On the nose of a spray drone a satellite antenna with a compass stands on a thin mast, and this part joins the mast to the nose cover. The mast is a carbon tube of 8 mm outside diameter, standing upright with its lower end 25 mm above the cover. An M5 screw comes up through the cover and projects 8 mm. Ten millimetres ahead of it the cover has a peg, 2.5 mm in diameter and 2 mm high, which sets the compass's heading. The antenna weighs 70 g with its centre 240 mm above the cover, and a 3 g jolt may come from any side. A cable grommet leaves 24 mm free around the screw. It lives outdoors in spray; 2,000 are wanted a year.

A 3 g jolt on 70 g is 2.1 N, which at 240 mm makes 0.5 N m at the cover. The foot is therefore a slim post on a wide flange, turned from 6061-T6 bar and anodised.

The flange is 27 mm across, so tipping adds only 0.5 / 0.0135 = 37 N to the screw. The post rises to 45 mm and takes the tube in an 8.1 mm bore 20 mm deep. Bonded over that length, the joint sees about 0.8 MPa from the jolt.

From below, an M5 thread 10 mm deep takes the screw's 8 mm. Solid metal remains between the two holes, so water in the mast can't run down to the screw. One screw alone would let the foot turn, so a 2.6 mm hole, 2.5 mm deep, drops over the cover's peg. It is drilled in a jig; everything else lies on the axis and comes off the lathe.

CAD program (build123d, mm):

```python
"""Mast foot."""

import math
from build123d import *

def tan(degrees):
    return math.tan(math.radians(degrees))


MAST_D = 8
MAST_FOOT = 45
MAST_SEAT = 20
MAST_PEG_X, MAST_PEG_D = -10, 2.5  # pegs under the foot and the antenna point the compass forward; the mast is bonded in a jig that lines up their holes


def peg(d, z0, z1, draft=0.0, xy=(0, 0)):
    """A round boss or hole of diameter d at z0, drawn in by draft degrees on its way to z1."""
    plane, h = Plane((*xy, z0), x_dir=(1, 0, 0), z_dir=(0, 0, z1 - z0)), abs(z1 - z0)
    return Solid.make_cone(d / 2, d / 2 - h * tan(draft), h, plane) if draft else Solid.make_cylinder(d / 2, h, plane)


def cut(*solids):
    add(list(solids), mode=Mode.SUBTRACT)


def turned(profile, axis=Axis.Z, mode=Mode.ADD):
    """Revolves a profile of (radius, length along the axis)."""
    with BuildSketch(Plane.XZ) as section:
        Polygon(*(profile if axis == Axis.Z else [(x, r) for r, x in profile]), align=None)
    return revolve(section.sketch, axis, mode=mode)


MAST_FOOT_PROFILE = [(13.5, 0), (13.5, 3), (7, 8), (6, MAST_FOOT - 1), (5.5, MAST_FOOT)]
MAST_TAP, MAST_PEG_DEPTH = 10, 2.5


def mast_peg_hole():
    return peg(MAST_PEG_D + 0.1, 0, MAST_PEG_DEPTH, 0, (MAST_PEG_X, 0))


with BuildPart() as part:
    turned([(0, 0), *MAST_FOOT_PROFILE, (0, MAST_FOOT)])
    cut(peg(MAST_D + 0.1, MAST_FOOT, MAST_FOOT - MAST_SEAT), peg(5, 0, MAST_TAP), peg(4.2, 0, MAST_TAP + 3), mast_peg_hole())

result = part.part
```
